- Stiffens the root of a multirotor's front skid leg against bending fore and aft.
- Corner to fill: between the underside of the truss's lower rail, running forward, and the front face of the leg, running down. The angle between the two is 101°.
- The rail is 20 mm wide and the leg's front face 35 mm. Both are aluminium tube, welded together with a bead in the corner.
- The foot stands 88 mm aft of the root, 364 mm outboard of it and 320 mm below, so the leg leans 49° outward, and a web in line with it does too. A 3 g landing lifts the foot with 1.15 kN.
- A brace is pinned to the leg's upper face 225 mm down from the root. It runs up to the truss's top rail, to a pin 174 mm further aft, 146 mm further inboard and 292 mm higher.
- Nothing else lies within 100 mm forward of the leg under the rail.
- Grass and mud. Four pieces a year.

Lifting a foot that stands 88 mm aft would open the corner in front of the leg. The web leans 49° with the leg, and in its own plane that is only 119 N × 0.49 m = 58 N m. The brace more than undoes it. Without the brace the landing would shift the leg 1.8 mm along the brace's line, and each kN in the brace takes back 1.1 mm, so with the feet free to slide it pushes with 1.63 kN. Of that, 0.98 kN drives the leg forward in the web's plane: 0.98 kN × 0.225 m = 220 N m. Less the 58, 162 N m close the corner and press on the web.

So the web must not buckle. It is 44 mm deep from the cut corner to its free edge, and if it took the whole moment, 162 N m / 25 mm = 6.5 kN over 44 × 2 mm would be 74 MPa. The free edge is 103 mm long and held by a weld at each end. A strip of that length would buckle at 86 MPa even without the shorter and stiffer metal beside it, so 2 mm is enough.

It is 2 mm 6061-T6, cut by laser and welded along both edges, which reach 70 mm from the corner. If the web took the whole moment, it would push on the weld to the rail with 162 N m / 37 mm = 4.4 kN. Over 65 × 2 mm that is 34 MPa on average. Even twice that at the tip stays under the 110 at which the metal beside a weld yields.

The inner corner is cut off 5 mm along each edge to clear the bead between leg and rail. The two tips end in 4 mm flats, because a sharp point would melt away under the torch.

The part in build123d (millimetres):

```python
"""Front rail web, drawn flat about z = 0. The origin is the corner; x runs forward along the rail, and y points down."""

import math
from dataclasses import dataclass, field
from build123d import *

TUBE = (20, 20, 2)
HALF = TUBE[0] / 2
SIDE_Y = 215  # middle plane of each side truss
LOW_Z, LOW_ANGLE = 315, -1.5  # lower rail at x = 0
LEG_POST_X = -555
LEG, RUNNER_TUBE = (25, 35, 3), (22, None, 4)
SKID_Y, LEG_TOP_Y = 548, 197
FRONT_FOOT_X, REAR_FOOT_X, REAR_LEG_X = -470, 490, 535
WEB_T, WEB_REACH, WEB_OUT, WEB_NIB, WEB_RELIEF = 2, 70, 8, 4, 5
RIVET_HOLE = 4.1
CLEAR = {3: 3.4, 4: 4.5, 5: 5.5, 6: 6.6, 8: 9}
SLEEVE_D = {6: 10, 8: 12}
SLEEVE_PLAY = 0.2
X, Y, Z = Vector(1, 0, 0), Vector(0, 1, 0), Vector(0, 0, 1)


def slant(angle):
    """The direction that rises aft by this angle."""
    return Vector(math.cos(math.radians(angle)), 0, math.sin(math.radians(angle)))


def at_y(point, y):
    return Vector(point.X, y, point.Z)


def head(point, out):
    """The place of a fastener whose head bears at this point."""
    return Plane(point, z_dir=out)


@dataclass(eq=False)
class Member:
    """A straight tube between two points. cuts are the normals of the faces that its ends butt against."""

    start: Vector
    end: Vector
    section: tuple
    side: Vector
    cuts: tuple = (None, None)
    holes: list = field(default_factory=list)
    sleeves: list = field(default_factory=list)

    def __post_init__(self):
        self.length = (self.end - self.start).length
        self.axis = (self.end - self.start).normalized()
        self.plane = Plane(self.start, self.side - self.axis * self.side.dot(self.axis), self.axis)

    def at(self, distance):
        """A point of the centre line, from the start, or from the end if negative."""
        return (self.start if distance >= 0 else self.end) + self.axis * distance

    def where(self, way, value):
        """The point of the centre line that has this x, y or z."""
        return self.start + self.axis * ((value - self.start.dot(way)) / self.axis.dot(way))

    def own(self, direction):
        return Vector(direction.dot(self.plane.x_dir), direction.dot(self.plane.y_dir), direction.dot(self.axis))

    def drill(self, point, out, diameter, through=False):
        """A hole in the wall that faces out, in line with a point inside. Gives the hole's mouth."""
        way = self.own(out)
        size = self.section[0] if abs(way.X) > 0.5 else self.section[1] or self.section[0]
        mouth = point + out * (size / 2 - (point - self.start).dot(out))
        self.holes.append((self.own(mouth - self.start), -way, diameter, size + 3 if through else self.section[2] + 4))
        return mouth

    def rivet(self, point, out, sheet):
        return head(self.drill(point, out, RIVET_HOLE) + out * sheet, out)

    def pin(self, point, out, size):
        return head(self.drill(point, out, CLEAR[size], through=True), out)

    def bolt(self, point, out, size, stack=0):
        """A bolt in a sleeve, which passes the near wall and stands on the inside of the far one."""
        self.drill(point, -out, CLEAR[size])
        self.sleeves.append(head(self.drill(point, out, SLEEVE_D[size] + SLEEVE_PLAY), out))
        return self.sleeves[-1].offset(stack)


def rail_line(x0, z0, angle):
    """Points along a rail of the left truss: on its centre line, or on a face so far above it."""
    way = slant(angle)
    return lambda x, above=0: Vector(x, -SIDE_Y, z0 + ((x - x0) * way.Z + above) / way.X)


low = rail_line(0, LOW_Z, LOW_ANGLE)
LOW_UP = slant(LOW_ANGLE + 90)


def skid_leg(top_x, foot_x):
    """Its upper face lies in line with the lower rail; the foot is cut level with the runner's underside."""
    start, foot = at_y(low(top_x, -HALF), -LEG_TOP_Y), Vector(foot_x, -SKID_Y, RUNNER_TUBE[0] / 2)
    return Member(start, start + (foot - start) * (start.Z / (start.Z - foot.Z)), LEG, slant(LOW_ANGLE), (LOW_UP, Z))


def knee_web(leg, along, face, depth, offset):
    """Place of a web under the floor that runs along a tube and down one face of a leg, and the leg's direction in its plane."""
    normal = along.cross(leg.axis).normalized()
    lean = [WEB_T / 2 * abs(normal.dot(n)) for n in (LOW_UP, face)]
    origin = leg.start + offset
    origin += leg.axis * ((-lean[0] - offset.dot(LOW_UP)) / leg.axis.dot(LOW_UP))
    origin += along * ((depth + lean[1] - offset.dot(face)) / along.dot(face))
    plane = Plane(origin, along, normal)
    return plane, Vector(leg.axis.dot(plane.x_dir), leg.axis.dot(plane.y_dir))


FRONT_LEG, REAR_LEG = skid_leg(LEG_POST_X, FRONT_FOOT_X), skid_leg(REAR_LEG_X, REAR_FOOT_X)
FRONT_RAIL_WEB, REAR_RAIL_WEB = (knee_web(leg, -slant(LOW_ANGLE), -leg.plane.x_dir, LEG[0] / 2, leg.plane.y_dir * WEB_OUT) for leg in (FRONT_LEG, REAR_LEG))


def outline(points, radii=0):
    """A polygon with rounded corners: one radius for all, or one for each."""
    points = [Vector(p) for p in points]
    radii = radii if isinstance(radii, list) else [radii] * len(points)
    turning = sum(a.cross(b).Z for a, b in zip(points, points[1:] + points[:1]))
    with BuildSketch() as shape:
        Polygon(*(points if turning > 0 else points[::-1]), align=None)
        for point, radius in zip(points, radii):
            if radius:
                fillet(shape.vertices().sort_by_distance(point)[0], radius)
    return shape.sketch


def plate(shape, thickness, holes=()):
    """A flat piece about z = 0; holes are (x, y, diameter)."""
    with BuildPart() as flat:
        extrude(shape, thickness / 2, both=True)
        for x, y, diameter in holes:
            with Locations((x, y)):
                Hole(diameter / 2)
    return flat.part


web = FRONT_RAIL_WEB

down = web[1]
nib = Z.cross(down) * -WEB_NIB
points = [X * WEB_RELIEF, X * WEB_REACH, X * WEB_REACH + Y * WEB_NIB, down * WEB_REACH + nib, down * WEB_REACH, down * WEB_RELIEF]

result = plate(outline(points), WEB_T)
```
